This is the driver's side of a charging connector's body and handle. One hand plugs it in and out with up to 100 N, outdoors, from -40 °C. We build 2,000 a year.

Datum: the connector's axis, x backward from the charger's wall when parked, z up. The body may reach x 360.
- Head: its rear edge is at x 24. The shell's rim is clamped behind it in a 2.75 mm gap by a plate 56 mm wide, from z -54 to 18, which lies inside the shell.
- Other half: meets this one in the middle plane. Its inner edge has a rebate 1.2 wide and 1.7 deep. Screws of 2.9 mm come through it at (x, z) = (42, -22), (104, 11), (162, 6) and (205, -24), and reach 10 mm past the plane.
- Cable: 26 mm across, leaving downward and backward at 38° through (144.5, -76.5). Its pull must stay off the contacts.
- Tail cap: slides over a 40 mm round that ends 14.5 mm before that point.

A hollow half shell with a looped handle gives a full grip at little weight. I mould it in flame-retardant PC-ABS, which stays tough in the cold, with 2.5 mm walls throughout. The walls have draft from the middle plane, so the half leaves a two-part mould.

The grip slopes down at 35° and is 28.5 mm deep; both halves together make it 30 mm wide. Its palm side is rounded and the opening leaves 26 mm for the fingers. The loop joins the body at both ends, so 100 N doesn't bend the grip as a free arm.

A lip 1.1 mm thick and 1.5 high enters the other half's rebate. It lines up the seam and leaves no straight gap into the body. Four 6 mm bosses with 2.4 mm cores take the tapping screws.

In the tail, the end wall and two ribs have a 24 mm bore. They bite 1 mm into the 26 mm cable all round and take its pull before it reaches the contacts.

CAD program (FreeCAD, mm):

```python
"""Near shell."""

import FreeCAD as App
import Part
from FreeCAD import Vector
from math import cos, radians, sin, tan

DRAFT = 0.5
CABLE_D = 26
DC_PITCH, DC_DROP = 27, 43.5  # IEC 62196-3 configuration FF, pins of 8
HEAD_R = 29.5
HEAD_TOP = 22
LOBE_R = 15.3
WAIST_W = 44
HEAD_OUT = 24
GUN_WALL = 2.5
GUN_HALF, GUN_BOTTOM, GUN_CHAMFER = 31, -57.5, (11, 13)
GUN_STEP = [(77, HEAD_TOP), (112.5, -19.5), (95.5, GUN_BOTTOM)]  # where the body steps down to handle and tail
KNEE_X, GRIP_ANGLE, GRIP_L, GRIP_T, GRIP_HALF, GRIP_EDGE_R = 167, 35, 74, 28.5, 15, 5
LOOP_D, LOOP_R, GUARD_BAR, END_BAR, TOP_BAR = 70, 23, 15.5, 11, 15
TAIL_AT = (144.5, -76.5)
TAIL_ANGLE = 38
TAIL_R = 22.5
SPIGOT_R = 20
SEAL_L = 12
CAP_L = 57.5
RIB_PLACES, RIB_T, RIB_BORE = (22.5, 29), 2, CABLE_D - 2  # ribs in the tail bite into the jacket and anchor the cable
LAP_T, LAP_H = 1.1, 1.5  # the near shell's lip lies in a rebate of the far one


def outline(corners, y=0, grow=0):
    """A wire in the front view at depth y, through convex corners (x, z) or (x, z, radius), grown all round."""
    points = [Vector(c[0], y, c[1]) for c in corners]
    ends, arcs = [], []
    for i, corner in enumerate(corners):
        u = (points[i - 1] - points[i]).normalize()
        v = (points[(i + 1) % len(points)] - points[i]).normalize()
        half = u.getAngle(v) / 2
        bisector = (u + v).normalize()
        tip = points[i] - bisector * (grow / sin(half))
        if len(corner) == 3:
            radius = corner[2] + grow
            start, end = tip + u * (radius / tan(half)), tip + v * (radius / tan(half))
            middle = tip + bisector * (radius / sin(half) - radius)
            arcs.append(Part.Arc(start, middle, end).toShape())
        else:
            start = end = tip
            arcs.append(None)
        ends.append((start, end))
    edges = []
    for i, arc in enumerate(arcs):
        edges.append(Part.LineSegment(ends[i - 1][1], ends[i][0]).toShape())
        if arc:
            edges.append(arc)
    return Part.Wire(edges)


def drafted(corners, depth, angle=DRAFT):
    """A prism from the parting plane back to the depth that narrows by the angle."""
    far = outline(corners, depth, -depth * tan(radians(angle)))
    return Part.makeLoft([outline(corners), far], True, True)


def drafted_pin(d, x, z, depth, angle=DRAFT):
    """A round pin from the parting plane back to the depth that narrows by the angle."""
    return Part.makeCone(d / 2, d / 2 - depth * tan(radians(angle)), depth, Vector(x, 0, z), Vector(0, 1, 0))


def side_prism(corners, x, length):
    """A prism along x with corners (y, z) or (y, z, radius)."""
    wire = outline(corners).rotated(Vector(0, 0, 0), Vector(0, 0, 1), 90).translated(Vector(x, 0, 0))
    return Part.Face(wire).extrude(Vector(length, 0, 0))


def two_lobes(grow, x, length):
    """The lobes and waist of the CCS2 head."""
    along, r = Vector(1, 0, 0), LOBE_R + grow
    head = Part.makeCylinder(HEAD_R + grow, length, Vector(x, 0, 0), along)
    return head.multiFuse([
        Part.makeCylinder(r, length, Vector(x, -DC_PITCH / 2, -DC_DROP), along),
        Part.makeCylinder(r, length, Vector(x, DC_PITCH / 2, -DC_DROP), along),
        Part.makeBox(length, DC_PITCH, 2 * r, Vector(x, -DC_PITCH / 2, -DC_DROP - r)),
        Part.makeBox(length, WAIST_W + 2 * grow, DC_DROP, Vector(x, -WAIST_W / 2 - grow, -DC_DROP)),
    ])


def gun_section(inset):
    """Half the body across: round shoulder, flat cheek, chamfered belly."""
    lean, r, top, bottom = tan(radians(2 * DRAFT)), GUN_HALF - inset, HEAD_TOP - inset, GUN_BOTTOM + inset
    belly = GUN_HALF - GUN_CHAMFER[0] - inset / 2
    return [(0, bottom), (belly, bottom + belly * lean, 4 - inset), (r, GUN_BOTTOM + GUN_CHAMFER[1] + inset / 3, 4 - inset),
            (r, top - r * lean, 19 - inset), (0, top)]


def on_grip(along, under):
    """A point of the handle: along the grip from its knee, and under its upper edge."""
    c, s = cos(radians(GRIP_ANGLE)), sin(radians(GRIP_ANGLE))
    return (KNEE_X + along * c - under * s, HEAD_TOP - along * s - under * c)


def grip_at(z, under):
    """Where a line along the grip crosses the height z."""
    return on_grip((HEAD_TOP - z - under * cos(radians(GRIP_ANGLE))) / sin(radians(GRIP_ANGLE)), under)


def on_tail(along, over):
    """A point of the tail: along the cable from the cap's end, and over its axis."""
    c, s = cos(radians(TAIL_ANGLE)), sin(radians(TAIL_ANGLE))
    return (TAIL_AT[0] - along * c + over * s, TAIL_AT[1] + along * s + over * c)


def tail_cylinder(r, start, length):
    """A cylinder round the cable, from start along the tail."""
    c, s = cos(radians(TAIL_ANGLE)), sin(radians(TAIL_ANGLE))
    tail = App.Placement(Vector(TAIL_AT[0], 0, TAIL_AT[1]),
                         App.Rotation(Vector(0, -1, 0), Vector(s, 0, c), Vector(-c, 0, s), "ZXY"))
    return Part.makeCylinder(r, length, Vector(0, 0, start)).transformed(tail.toMatrix())


SHELL_SCREWS = [(42, -22), (104, 11), on_grip(5, 16), on_grip(58, 16)]


def beyond_step(a, b, y, lean, inset):
    """All that lies outside the face from a to b of the side view, at y, leaning by its draft."""
    out = Vector(a[1] - b[1], 0, b[0] - a[0]).normalize()
    normal = out * cos(radians(lean)) + Vector(0, sin(radians(lean)), 0)
    place = App.Placement(Vector(a[0], y, a[1]) - normal * inset, App.Rotation(Vector(0, 0, 1), normal))
    return Part.makeBox(400, 400, 400, Vector(-200, -200, 0)).transformed(place.toMatrix())


def gun_handle(inset):
    """The far half of the loop handle."""
    top, end, hole_top, hole_end = HEAD_TOP - inset, GRIP_L - inset, HEAD_TOP - TOP_BAR + inset, GRIP_L - END_BAR + inset
    upper, lower = GRIP_T - inset, LOOP_D - GUARD_BAR + inset
    loop = [(60, top), grip_at(top, inset), on_grip(end, inset), (*on_grip(end, LOOP_D - inset), LOOP_R - inset), on_grip(-75, LOOP_D - inset)]
    hole = [(*grip_at(hole_top, lower), 9.5 + inset), (*grip_at(hole_top, upper), 12 + inset),
            (*on_grip(hole_end, upper), 11 + inset), (*on_grip(hole_end, lower), 11 + inset)]
    depth = GRIP_HALF - inset
    handle = drafted(loop, depth, 2 * DRAFT).cut(drafted(hole, depth, -2 * DRAFT))
    handle = handle.makeFillet(GRIP_EDGE_R - inset, [e for e in handle.Edges if e.CenterOfMass.y > depth - 0.01])

    # the palm's side is fully rounded
    c, s = cos(radians(GRIP_ANGLE)), sin(radians(GRIP_ANGLE))
    across = App.Placement(Vector(KNEE_X, 0, HEAD_TOP),
                           App.Rotation(Vector(0, 1, 0), Vector(s, 0, c), Vector(c, 0, -s), "ZXY"))
    reach = GRIP_L + 10
    palm = Part.makeBox(20, 21.5, 2 * reach, Vector(0, -16.5, -reach))
    palm = palm.cut(Part.makeCylinder(17 - inset, 2 * reach, Vector(-1, -16.5, -reach)))
    handle = handle.cut(palm.transformed(across.toMatrix()))

    room, reach = TAIL_R + 0.8 + inset, CAP_L + 0.5 + inset
    cap = [on_tail(0, room), on_tail(reach, room), on_tail(reach, -room), on_tail(0, -room)]
    return handle.cut(drafted(cap, GRIP_HALF, -2 * DRAFT))  # clears the tail cap


def gun_form(inset):
    """The far half of body, tail spigot and loop handle; with an inset, the room inside."""
    form = side_prism(gun_section(inset), HEAD_OUT - 1, 110)
    form = form.fuse(tail_cylinder(TAIL_R + 0.4 - inset, 40, 28))
    form = form.cut(beyond_step(*GUN_STEP[:2], GUN_HALF, 14, inset))
    form = form.cut(beyond_step(*GUN_STEP[1:], 0, 2 * DRAFT, inset))
    form = form.cut(beyond_step((HEAD_OUT, GUN_BOTTOM), (HEAD_OUT, HEAD_TOP), 0, DRAFT, inset))
    form = form.fuse(tail_cylinder(SPIGOT_R - inset, SEAL_L, 54.5 + inset))
    form = form.cut(beyond_step(on_tail(GUN_WALL + SEAL_L, 1), on_tail(GUN_WALL + SEAL_L, -1), 0, DRAFT, inset))
    form = form.cut(Part.makeBox(400, 100, 400, Vector(-100, -100, -200)))
    return form.fuse(gun_handle(inset)).removeSplitter()


def shell_mouth():
    """The opening behind the head; its rim is clamped between head and retainer."""
    top, bottom, lean = HEAD_TOP - 5, 5 - DC_DROP - LOBE_R, GUN_HALF * tan(radians(2 * DRAFT))
    x, length = HEAD_OUT - 1, GUN_WALL + 2
    limits = [(0, bottom), (GUN_HALF, bottom + lean), (GUN_HALF, top - lean), (0, top), (-GUN_HALF, top - lean), (-GUN_HALF, bottom + lean)]
    return two_lobes(-4.8, x, length).common(side_prism(limits, x, length))


def cable_ribs():
    ribs = []
    for along in RIB_PLACES:
        across = [on_tail(along + i * RIB_T / 2, j * SPIGOT_R) for i, j in ((-1, -1), (-1, 1), (1, 1), (1, -1))]
        rib = drafted(across, SPIGOT_R, -DRAFT)
        rib = rib.common(tail_cylinder(SPIGOT_R - GUN_WALL / 2, 0, CAP_L))
        ribs.append(rib.cut(tail_cylinder(RIB_BORE / 2, 0, CAP_L)))
    return ribs


def parting_faces(half):
    return [f for f in half.Faces if f.CenterOfMass.y < 0.001]


def shell_lap(room, wide, height):
    """The room where the shells meet, with the inner part of the wall."""
    face = parting_faces(room)[0]
    up = Vector(0, -height, 0)
    lap = Part.Face(face.OuterWire).makeOffset2D(wide).extrude(up)
    for wire in face.Wires:
        if not wire.isSame(face.OuterWire):
            lap = lap.cut(Part.Face(wire).makeOffset2D(-wide).extrude(up))
    return lap


room = gun_form(GUN_WALL)
shell = gun_form(0).cut(room)
shell = shell.cut(shell_mouth())
shell = shell.cut(tail_cylinder(RIB_BORE / 2, SEAL_L, 3 * GUN_WALL))  # the end wall is the first rib
shell = shell.removeSplitter()

lap = shell_lap(room, LAP_T, LAP_H)
lip = [f.extrude(Vector(0, -LAP_H, 0)).common(lap) for f in parting_faces(shell)]

posts, bores = [], []
for x, z in SHELL_SCREWS:
    cheek = GUN_HALF if x < GUN_STEP[0][0] else GRIP_HALF
    posts.append(drafted_pin(6, x, z, cheek - 1, -DRAFT))
    bores.append(drafted_pin(2.4, x, z, min(cheek - 3, 22)))

shell = shell.multiFuse(lip + cable_ribs() + posts)
for bore in bores:
    shell = shell.cut(bore)

result = shell.removeSplitter().mirror(Vector(0, 0, 0), Vector(0, 1, 0))
Part.show(result)
```
